- Job: shuts the lift gearbox of a toy robot from above and leads wires past its crank.
- Datum: middle plane x = 0, rear axle y = 0, floor z = 0, front at −y.
- Lower half: joint at z = 26, through 2 mm shafts at y = −73.5 and −61 and 6.6 mm journals at y = −46; 1.9 mm dowel holes at (−9, −69.3) and (9, −33.6); screws at (−12, −72), (17.5, −72.5) and (3, −33.6).
- Gears rise above the joint by 8, 10.4 and 12.9 mm at the three shafts; the last lies at x 14.3 to 19.
- The motor's flat top is at z = 23, x −9.1 to 4.1, y −65 to −40. It must not lift. Its two leads leave to the rear through a 3 mm hole in the joint at x = −7.5.
- Above: a plate over x ±12.5, at z = 38.2 from y = −72 to −66.5 and at 38.8 from there to −52.4; in front of it a ceiling that over x ±8 falls from z = 36 at y = −78 to 31.6 at y = −84, and beside that is only at z = 30 to 29 from y = −77 to −80; a deck at z = 43.6 behind y = −50, whose walls at y = −52 to −50 and x = ±18 to ±19.6 hang down to z = 41.
- Cranks turn outside x = ±21, and the heels of the robot's leg swing outside x = ±20.9.
- Six leads of 0.6 mm come from behind and leave forward at x = −17.8.
- The crankshaft's journals are at x = −13.5 and 19.9. It is pulled up with up to 124 N at x = ±25.5, perhaps all on one side.
- 200,000 a year.

The cover has to pass under a plate at z = 38.2 to 38.8 and still clear a gear that reaches 38.9. So its roof is stepped: the part under the plate ends at 38.0, and only a narrow box at the side, over the large gear, rises to 40.6. The front corners are chamfered.

It is moulded in ABS with 1.2 mm walls. The half bores lie in the joint and need no slides. If the whole upward pull acts at x = −25.5, the near journal takes 124 × 45.4/33.4 = 169 N. On 6.6 × 1.2 mm of wall that is 21 MPa, and only when a child forces the toy. Three ears, 2.2 mm thick, pass the load to the screws, and two 1.8 mm dowels line the bores up with the lower half.

A rib comes down to z = 23 and holds the motor in its bed.

The leads run in a trough at the side, with its floor at z = 37.8. Its rails stand about 2.9 mm apart and 2.8 mm high, enough for three pairs on top of each other. It ends at x = −20.4, 0.6 mm short of the crank and 0.5 mm short of the heel.

The part in FreeCAD (millimetres):

```python
"""Lift cover."""

import FreeCAD as App
import Part
from FreeCAD import Vector
from math import radians, tan

THIN_WALL = 1.2
DRAFT = 0.8
GAP = 0.1
SCREW_HOLE = 2.4
PIN_D = 2
FREE = 0.2
CRANK = (-46, 26)
CRANK_X = 21
MODULE = 0.5
PINION_Z = 10
WORM_D = 6
WORM_WHEEL_Z = 30
CLUTCH_GEAR_Z = 40
OUTPUT_Z = 50
CLUTCH_Y = CRANK[0] - MODULE * (PINION_Z + OUTPUT_Z) / 2
WORM_Y, WORM_X = CLUTCH_Y - MODULE * (PINION_Z + CLUTCH_GEAR_Z) / 2, -2.5
WORM_Z, LIFT_MOTOR_Y = CRANK[1] - (WORM_D + MODULE * WORM_WHEEL_Z) / 2, -65.2
JOURNAL_D = 6.6
FLANGE = 2.2
LIFT_CASE_SCREWS = [(-12, -72), (17.5, -72.5), (3, -33.6)]
LOOM_X = 17.8
TROUGH_Z = 37.8


def point(on, u, v, w):
    """A point (u, v) of a sketch, at w along the axis that the sketch is drawn on."""
    return {"z": Vector(u, v, w), "x": Vector(w, u, v), "y": Vector(u, w, v)}[on]


def slab(outline, on):
    """An outline extruded along an axis, right across the part."""
    corners = [point(on, u, v, -100) for u, v in outline]
    return Part.Face(Part.makePolygon(corners + corners[:1])).extrude(point(on, 0, 0, 200))


def block(u0, u1, v0, v1, root, tip):
    """A rectangle at root, extruded to tip with draft."""
    by = abs(tip - root) * tan(radians(DRAFT))
    front = [(u0, root), (u1, root), (u1 - by, tip), (u0 + by, tip)]
    side = [(v0, root), (v1, root), (v1 - by, tip), (v0 + by, tip)]
    return slab(side, "x").common(slab(front, "y"))


def boss(at, d, root, tip):
    high = abs(tip - root)
    return Part.makeCone(d / 2, d / 2 - high * tan(radians(DRAFT)), high, Vector(*at, root), Vector(0, 0, tip - root))


def hole(at, d, start, end, on="z"):
    return Part.makeCylinder(d / 2, end - start, point(on, *at, start), point(on, 0, 0, 1))


def tub(x0, x1, y0, y1, deep, front, back, split, wall=0):
    """One room of a split gear case, with its far corners chamfered; with wall, the case round it."""
    deep, lean = deep + wall, tan(radians(DRAFT))
    x0, x1, y0, y1 = x0 - wall, x1 + wall, y0 - wall, y1 + wall
    front, back = front + 0.6 * wall, back + 0.6 * wall
    side = [(y0, 0), (y0 + lean * (deep - front), deep - front), (y0 + front, deep),
            (y1 - back, deep), (y1 - lean * (deep - back), deep - back), (y1, 0)]
    ends = [(x0, 0), (x0 + lean * deep, deep), (x1 - lean * deep, deep), (x1, 0)]
    return slab([(y, split + d) for y, d in side], "x").common(slab([(x, split + d) for x, d in ends], "y"))


def make_lift_cover():
    """The upper half of the lift gearbox, split through its three cross shafts."""
    split, dowels = CRANK[1], ((-9, -69.3), (9, -33.6))
    plans = [(WORM_X - 4.3, WORM_X + 4.3, WORM_Y - 8.5, -60), (WORM_X - 4.2, 12.8, WORM_Y - 3.8, -50),
             (WORM_X - 10.4, 19.2, LIFT_MOTOR_Y - 0.4, LIFT_MOTOR_Y + 27.7), (14, 19.3, CRANK[0] - 13.5, CRANK[0] + 13.4)]
    depths = [(8.4, 4.6, 1), (10.7, 9.2, 1), (10.8, 4, 2), (13.4, 6, 6)]
    rooms = [(*plan, *depth, split) for plan, depth in zip(plans, depths)]

    walls = [tub(*room, THIN_WALL) for room in rooms]
    for x0, x1, y0, y1 in ((-15.2, -7, -76.2, -67.5), (13, 20.4, -76.2, -67.5), (-0.5, 13.5, -37, -31)):
        walls.append(block(x0, x1, y0, y1, split, split + FLANGE))
    case = walls[0].multiFuse(walls[1:]).removeSplitter()

    for room in rooms:
        case = case.cut(tub(*room))
    holes = [
        hole((WORM_Y, split), PIN_D + FREE, -9.6, 14.6, "x"),  # the shaft's end takes the thrust
        hole((CLUTCH_Y, split), PIN_D + FREE, -15, 21, "x"),
        hole(CRANK, JOURNAL_D + FREE, -15, 21, "x"),
        hole((WORM_X - 5, split), 3, -39, -35, "y"),  # way out for the motor's leads
    ]
    for at in LIFT_CASE_SCREWS:
        holes.append(hole(at, SCREW_HOLE, split - 4, split + 4))
    for cutter in holes:
        case = case.cut(cutter)

    extras = [block(WORM_X - 5, WORM_X + 5, -54.2, -52.8, split + 11, WORM_Z + 7.5)]  # holds the motor down
    for at in dowels:
        extras.append(boss(at, 1.8, split, split - 1.4))
    # a trough keeps the leads to the leg out of crank and heel
    extras.append(block(WORM_X - 11.76, WORM_X - 10.6, -63, -40, TROUGH_Z, split + JOURNAL_D / 2 + 0.4))
    extras.append(block(0.6 - CRANK_X, WORM_X - 10.6, -63, -40, TROUGH_Z - THIN_WALL, TROUGH_Z))
    wide, long = THIN_WALL - GAP, 22.8
    for x in (-LOOM_X - 2, 2 - LOOM_X):
        extras.append(block(x - wide / 2, x + wide / 2, -51.5 - long / 2, -51.5 + long / 2, TROUGH_Z, TROUGH_Z + 2.8))
    for extra in extras:
        case = case.fuse(extra)
    return case.removeSplitter()


result = make_lift_cover()
Part.show(result)
```
